The thigh of a walking exoskeleton is a 45 × 23 tube with a cable beside it. A two-part cover hides both; yours is the half towards the wearer's leg, right side. Datum: hip axis; x forward, y down the thigh negative, z outward.

The outer half ends at z 0 with an outline x ±46 at y −36, tapering straight to ±25.5 at y −213. It has pilot holes for 2.2 mm tapping screws at (37, −58), (33, −98), (28, −142) and (−26.5, −165).

Inside, the tube's socket spans x −28.5 to 26.5, y −57 to −85; it reaches z −23 down to y −70, and z −17.7 below that. A collar begins at y −215. The fixed hip housing sweeps radius 59 as the thigh swings. The 9 mm cable enters from behind near y −67, leaves near y −132, and must slide. It carries no load beyond hands and straps. 50 a year.

This is a light shell with no structural job, needed in small numbers, so it is printed in PA12 with a 2 mm wall and painted.

It tapers in depth as well as in width: 28.5 mm from the seam at the top, where the socket needs 23, and 14.5 at the bottom, where the tube needs 11.5. That leaves 0.8 mm under the socket at y −70 and about 1 mm round the tube, and keeps the inner leg slim. The cover ends at y −213, just above the collar.

The top is cut away to radius 60 about the hip, so it passes the housing when the wearer sits.

Four 6.4 mm bosses take the tapping screws. Their heads go in from the leg's side and bear on 3 mm of plastic, well below the surface, where they cannot scratch.

Two windows in the rear edge, 28 and 42 long, are each shared with the other half. Together they are 11 wide, so the cable slides, and it can be laid in before the cover closes.

The model, in CadQuery:

```python
"""Right inner thigh cover."""

import cadquery as cq

POD_R = 54
LOOM_D = 9
COVER_WALL = 2
THIGH_COVER = [(-36, -46, 46, -28.5, 28.5, 12), (-213, -25.5, 25.5, -14.5, 14.5, 4)]  # height, front, rear, inside, outside, corner
THIGH_COVER_TIES = [(-37, -58), (-33, -98), (-28, -142), (26.5, -165)]
LOOM_WINDOWS = [(-67, 28), (-132, 42)]  # in the thigh cover's rear: height, length


def taper(rows, wall):
    sections = []
    for (y, front, rear, inner, outer, corner), past in zip(rows, (0.5, -0.5)):
        section = (
            cq.Sketch()
            .rect(rear - front - 2 * wall, outer - inner - 2 * wall)
            .vertices()
            .fillet(corner - wall)
        )
        place = cq.Location(
            cq.Vector((front + rear) / 2, (inner + outer) / 2, -y - past * bool(wall))
        )
        sections.append(section.moved(place))
    return cq.Workplane("XZ").placeSketch(*sections).loft()


def cover_half(rows, ties):
    """Tapping screws tie the inner half to the outer."""
    posts = cq.Workplane("XY").pushPoints(ties).circle(6.4 / 2).extrude(40, both=True)
    room = taper(rows, COVER_WALL).cut(posts)
    outer_half = cq.Workplane("XY").box(200, 600, 100, centered=(True, True, False))
    holes = cq.Workplane("XY").pushPoints(ties).circle(2.5 / 2).extrude(-5)
    heads = cq.Workplane("XY", origin=(0, 0, -3)).pushPoints(ties).circle(4.6 / 2).extrude(-40)
    return taper(rows, 0).cut(room).cut(outer_half).cut(holes).cut(heads)


def thigh_cover():
    cover = cover_half(THIGH_COVER, THIGH_COVER_TIES)

    # clears the hip housing when the wearer sits
    cover = cover.cut(cq.Workplane("XY").circle(POD_R + 6).extrude(60, both=True))
    notch = (
        cq.Sketch()
        .polygon([(-30, -24), (-51, -14), (-51, 14), (-30, 24), (-30, -24)])
        .vertices("<X")
        .fillet(8)
    )
    cover = cover.cut(cq.Workplane("YZ").placeSketch(notch).extrude(60, both=True))

    for y, length in LOOM_WINDOWS:
        window = cq.Workplane("YZ", origin=(24, y, 0)).slot2D(length, LOOM_D + 2).extrude(36)
        cover = cover.cut(window)
    return cover


result = thigh_cover().mirror("YZ")
```
